- Three braided cable strands, up to 14.5 mm thick, rise through a fixed steel tube in a robot's turning axis, round a 50 mm pipe. They twist by half a turn each way and must not chafe on the tube or its edges. This part protects them.
- Datum: the tube's upper end. Its bore is 128 mm and it is 273 long, 140 outside.
- Above it turns a cable guide with a 120 mm bore. A recess in its underside, 140 across, begins 2 mm above the tube and ends 6.5 mm above it.
- Below the tube the space is open.
- The part stays put without turning and goes in from above.
- Dry, indoors; 600 needed a year.

Braid slides well on acetal, and a plain sleeve can be turned from tube, so no mould is needed for 600 a year. The bore is 120 mm, the same as the guide's above, which leaves 35 mm all round the pipe for the strands.

The sleeve covers both steel edges. It stands 8 mm out of the tube's lower end, and its upper end has a collar, 138 across and 5 thick, that rests on the tube. The collar keeps 1 mm to the side of the turning recess and 1.5 mm to its roof. Both mouths of the bore are chamfered by 1.5 mm.

Only the top 25 mm is a press fit, 128.8 across, which is 0.8 over the bore. The rest is 0.6 under it, so the liner drops in freely and needs pressing just at the end.

The press fit keeps the liner from turning, and has to be this large. Acetal shrinks by about 0.1 mm per metre and degree more than steel, which is 0.013 on this bore, so 6 degrees of cooling would use up a fit of 0.08, and creep would free it sooner. If creep takes half of the 0.8, 0.4 is left, and 15 degrees of cooling take only 0.2. The liner's own bore closes to about 119 there, which the strands don't notice.

The model, in OpenSCAD:

```openscad
// Tube liner. It stands upright, with the steel tube's upper end at z = 259 and its lower end at z = -14.

$fn = 360;
PRESS_CONE = 4;  // a low step on a shaft rises 1 in 4
LINER_PRESS = 0.8;  // acetal over the steel bore: creep and cooling may take 0.6 of it
TUBE_D = 140;
TUBE_BORE = 128;
TUBE_TOP = 259;
LINER_BORE = 120;

start = -22;
end = TUBE_TOP + 5;
edge = 1.5;  // chamfer at the corners

body_r = (TUBE_BORE - 0.6) / 2;
press_r = (TUBE_BORE + LINER_PRESS) / 2;
press_z = TUBE_TOP - 25;
collar_r = (TUBE_D - 2) / 2;
bore_r = LINER_BORE / 2;

// (r, z) along the outside, from the lower end to the upper end
outside = [
    [body_r - edge, start],
    [body_r, start + edge],
    [body_r, press_z],
    [press_r, press_z + PRESS_CONE * (press_r - body_r)],
    [press_r, TUBE_TOP],
    [collar_r - edge, TUBE_TOP],
    [collar_r, TUBE_TOP + edge],
    [collar_r, end - edge],
    [collar_r - edge, end]
];

// (r, z) along the bore, from the upper end to the lower end
inside = [
    [bore_r + edge, end],
    [bore_r, end - edge],
    [bore_r, start + edge],
    [bore_r + edge, start]
];

module tube_liner() {
    rotate_extrude()
        polygon(concat(outside, inside));
}

tube_liner();
```
